Inside a robot's wrist, a cross shaft with a mitre gear runs in oil at 3,000 rpm. This part supports the shaft's outer end and closes the housing there. Distances run outward along the shaft from the gears' apex.

- Housing: aluminium, with a bore of Ø88 from a shoulder at 54 mm to 81 mm, then a lead-in that slopes at 20° to Ø90 at 84 mm. Beyond it are a Ø90 mouth and a groove for a snap ring whose inner face lies at 84 mm.
- Shaft: ends at 68 mm. A 6002 bearing (15 × 32 × 9) sits on it from 56 to 65 mm, and a circlip on the shaft holds it from outside, up to 66 mm. The gear's hub is Ø38 up to 50 mm and Ø21.5 from there to 55 mm.
- Gear forces at the bearing: about 500 N across the shaft and 400 N along it, either way.
- Seal: an 84 × 2.5 O-ring is in stock.
- Service staff must be able to pull the part from outside. Shaft, gear and bearing come out with it, once the shaft's far end is freed.
- Oil inside, spatter outside; 1,200 needed yearly.

One turned plug can be bearing seat, oil seal and lid at once, and turning them together keeps the bearing true to the housing bore. Bar of 6061-T6 is strong enough for 500 N and matches the expansion of the housing, which is aluminium too.

The outside is Ø87.97, which slides into the Ø88 bore, and reaches from the shoulder to the snap ring. The bearing's Ø32 seat ends in a shoulder at 65 mm. A groove at its inner side takes a 32 mm circlip, so the bearing is held both ways. A Ø26 recess down to 70 mm clears the shaft's end by 2 mm.

The O-ring groove has a floor of Ø84, which squeezes the 2.5 mm cord to 2.0 mm, or 20%. An M6 thread in the outer face takes a puller. It is 8 mm deep and its drilling stops 3 mm short of the recess, so no oil gets out.

CAD program (CadQuery, mm):

```python
"""Gear cap."""

from math import radians, tan
import cadquery as cq

K5 = 0.01
SNUG = 0.03
LEAD_IN = 0.5
PITCH = 1
DRILL_POINT = 140
GEAR_SEAT_D = 88
LARGE_WHEEL_HEEL = 55
CAP_BEARING_Z = LARGE_WHEEL_HEEL + 1
SEAT_32 = 32 - K5

seat_r = SEAT_32 / 2
cap_r = (GEAR_SEAT_D - SNUG) / 2

GEAR_CAP = [
    (0, 70),
    (13, 70),
    (13, 65),
    (seat_r, 65),
    (seat_r, 52 + LEAD_IN),
    (seat_r + LEAD_IN, 52),
    (22, 52),
    (22, 54),
    (cap_r - LEAD_IN, 54),
    (cap_r, 54 + LEAD_IN),
    (cap_r, 84 - LEAD_IN),
    (cap_r - LEAD_IN, 84),
    (0, 84),
]
cap = cq.Workplane("XZ").polyline(GEAR_CAP).close().revolve(360, (0, 0, 0), (0, 1, 0))

GEAR_CAP_RING = (
    cq.Workplane("XY", origin=(0, 0, 74))
    .circle(GEAR_SEAT_D / 2)
    .circle(GEAR_SEAT_D / 2 - 2)
    .extrude(3.4)
)

# DIN 472: its ring holds the bearing against the shoulder
GEAR_CAP_GROOVE = (
    cq.Workplane("XY", origin=(0, 0, CAP_BEARING_Z - 1.23))
    .circle(33.7 / 2)
    .extrude(1.3)
)

# M6 puller thread, 8 deep, with its tap drill two pitches deeper
drill_r = (6 - PITCH) / 2
drilled = 8 + 2 * PITCH
point = drill_r * tan(radians(90 - DRILL_POINT / 2))
puller = (
    cq.Workplane("XZ", origin=(0, 0, 84))
    .polyline([(0, 0), (3, 0), (3, -8), (drill_r, -8), (drill_r, -drilled), (0, -drilled - point)])
    .close()
    .revolve(360, (0, 0, 0), (0, 1, 0))
)

result = cap.cut(GEAR_CAP_RING).cut(GEAR_CAP_GROOVE).cut(puller)
```
